This hub is the bearing of a chair caster's wheel, and also what keeps the wheel on its fixed steel axle for good, after one straight push. Distances are from the wheel's middle plane, outward positive. The greased axle tapers from 8.0 mm at -9.5 to 7.8 mm, narrows from +2.5 to a 6.4 mm neck, and has a square shoulder at +7.0 behind a 7.8 mm head; it ends at +8.0, chamfered to 5.5 mm. The hub sits in a polycarbonate core with a bore of 12.0 mm in the middle and 12.14 at its ends, at +8.2 and -8.2, and two opposite half-round ribs of 1 mm diameter. A fixed boss face stands at -9.75, inside a 12.6 mm ring. The load is 350 N at the middle plane, or 175 N outward, 25 mm below the axis. Dirt must not reach the axle's outer end. 2,000,000 a year.

Acetal slides well on greased steel and springs back after a snap, so one moulding can be bearing, clip and cover.

The tube is 12.1 mm outside, 0.1 tight in the core, with two grooves for its ribs. The bore tapers from 8.2 to 8.0 mm, which gives the mould draft and about 0.2 mm of play. It stays a closed ring to 2.5 mm past the load line, so the load never falls on the slots.

Beyond that, four fingers reach in to 6.8 mm. Their square faces at +6.75 catch the shoulder by 0.5 mm each, on 6.7 mm2 together: 175 N gives 26 MPa if they share it evenly. While snapping on they spread from 9.6 to 10.6 mm across, inside the core's 12 mm bore. Two slides in the mould form the window that frees them.

A domed cap, 21.5 mm across, closes the outer end and bears on the core. It is 1.5 mm thick over the axle.

CAD program (CadQuery, mm):

```python
"""Hub."""

from math import radians, sqrt, tan
import cadquery as cq

DRAFT = 1
CORE_DRAFT = 0.5            # on ribs and deep cores
BLEND = 0.4                 # at the roots of flanges
WHEEL_W = 19
NAVE_BORE = 12
CAP_D, CAP_Z, CAP_EDGE, CAP_DOME, CAP_ROUND = 21.5, 8.2, 1, 1.3, 0.5
CAP_T = 1.5                                                 # over the axle's end
MARK_D, MARK_W = 15.8, 0.2                                  # fine circle on the cap
HUB_D, HUB_TAPER = NAVE_BORE + 0.1, 0.3                     # pressed into the nave
SPLINE_D = 1                                                # two half-round ribs in the nave key it to the hub
HUB_BORE, HUB_LEAD = 8, 0.4                                 # at the fingers
FINGER_Z, RAMP_Z, BEAD_Z, BEAD_W = 2.5, 3.5, 6.75, 0.3      # root, ramp, catching face and its land
FINGER_ROOT_D, FINGER_TIP_D, BEAD_D = 10.8, 9.6, 6.8
HUB_WINDOW, PAIR_W, SLIT_W = 8.8, 6.2, 0.8                  # across the window, a pair of fingers and its slit


def slope(length, angle=DRAFT):
    return length * tan(radians(angle))


def hub_bore(z):
    """The point (r, z) of the hub's drafted bore, z from the wheel's middle."""
    return HUB_BORE / 2 + slope(RAMP_Z - z, CORE_DRAFT), z


def hub_inside():
    """The hub's hollow as (r, z): mouth, bore, the fingers' ramp, and the room for the axle's end."""
    mouth, bead, floor = hub_bore(HUB_LEAD - WHEEL_W / 2), BEAD_D / 2, CAP_Z + CAP_EDGE + CAP_DOME - CAP_T
    return [(mouth[0] + HUB_LEAD, -WHEEL_W / 2), mouth, hub_bore(RAMP_Z), (bead, BEAD_Z - BEAD_W),
            (bead - slope(floor - BEAD_Z), floor), (0, floor)]


def corner(r, z):
    return cq.selectors.NearestToPointSelector((r, z, 0))


def make_hub_window():
    """The cut across the hub's tube that leaves two pairs of fingers, and two posts under the cap. The nave covers it."""
    root = FINGER_ROOT_D / 2
    fingers = (
        cq.Workplane("XZ")
        .polyline([(0, FINGER_Z - BLEND), (root + 2 * BLEND, FINGER_Z - BLEND), (root, FINGER_Z + BLEND),
                   (FINGER_TIP_D / 2, BEAD_Z), (0, BEAD_Z)])
        .close()
        .revolve(360, (0, 0, 0), (0, 1, 0))
        .intersect(cq.Workplane("XY").box(CAP_D, PAIR_W, WHEEL_W))
        .cut(cq.Workplane("XY").box(CAP_D, SLIT_W, WHEEL_W))
    )
    above = cq.Workplane("XY", origin=(0, 0, CAP_Z)).box(2 * CAP_D, CAP_D, CAP_Z, centered=(True, True, False))
    return (
        cq.Workplane("YZ")
        .center(0, FINGER_Z + CAP_Z / 2)
        .rect(HUB_WINDOW, CAP_Z)
        .extrude(CAP_D / 2, both=True, taper=-CORE_DRAFT)
        .cut(above)
        .cut(fingers)
    )


inner, tube, cap, edge = -WHEEL_W / 2, HUB_D / 2, CAP_D / 2, CAP_Z + CAP_EDGE
top = edge + CAP_DOME
dome_r = (cap ** 2 + CAP_DOME ** 2) / (2 * CAP_DOME)
neck = (tube + slope(CAP_Z, CORE_DRAFT), CAP_Z)


def dome(r):
    """The point (r, z) of the cap's dome."""
    return r, top - dome_r + sqrt(dome_r ** 2 - r ** 2)


outline = (
    cq.Workplane("XY")
    .moveTo(cap, edge)
    .threePointArc(dome(cap / 2), (0, top))
    .polyline([*reversed(hub_inside()), (tube - HUB_TAPER, inner), (tube, -CAP_Z), (tube, 0), neck, (cap, CAP_Z)],
              includeCurrent=True)
    .close()
)
section = (
    cq.Sketch()
    .face(outline.val())
    .vertices(corner(cap, edge))
    .fillet(CAP_ROUND)
    .reset()
    .vertices(corner(*neck))
    .fillet(BLEND)
    .reset()
    .push([dome(MARK_D / 2)])
    .regularPolygon(MARK_W / sqrt(2), 4, mode="s")
    .reset()
)
hub = cq.Workplane("XZ").placeSketch(section).revolve(360, (0, 0, 0), (0, 1, 0))

splines = (
    cq.Workplane("XY", origin=(0, 0, inner))
    .pushPoints([(tube, 0), (-tube, 0)])
    .circle(SPLINE_D / 2)
    .extrude(BEAD_Z - inner)
)

result = hub.cut(make_hub_window()).cut(splines)
```
